In a stamp's repeat counter, three notched discs 0.7 mm thick turn separately on a 4.95 mm shaft at a pitch of 1.54 mm, beside a type wheel, and a ring is needed on the wheel's side of each disc to keep that pitch. The discs' deepest notches come within 7.7 mm of the shaft's axis, and a feeler drops into them; it must meet one disc only and never the ring. Shims chosen at assembly leave the whole stack of wheels, discs and rings 0.2 to 0.3 mm of end float. Side loads are slight, the parts are lightly oiled, and 60,000 rings are used a year.

A pitch of 1.54 mm less a 0.7 mm disc leaves 0.84 mm. I make the ring 0.8 mm thick, so each face keeps a nominal 0.02 mm. Ordinary strip can be some 0.03 mm over its thickness, and a ring and a disc both that thick would need 0.06 mm where the pitch has 0.04 mm to spare, so it is the shims, chosen to suit the actual stack, that let the discs turn freely.

The outside diameter is 13 mm. Its edge, 6.5 mm from the axis, stays 1.2 mm inside the deepest notch, out of the feeler's way, and a flat face almost 4 mm wide still keeps the discs square. The bore is 5.1 mm, loose on the shaft, since the ring locates nothing radially.

Mild steel strip is enough for such light rubbing. The ring is pierced and blanked in one stroke of a compound die, tumbled to take off the burr, which would eat up the play, and blackened.

The part in CadQuery (millimetres):

```python
"""Spacer."""

import cadquery as cq

DISC_BORE = 5.1
SPACER_D, SPACER_T = 13, 0.8  # they part the discs, so that the feeler meets only one

bore = DISC_BORE
outer = SPACER_D
thickness = SPACER_T

result = cq.Workplane("XY").circle(outer / 2).circle(bore / 2).extrude(thickness)
```
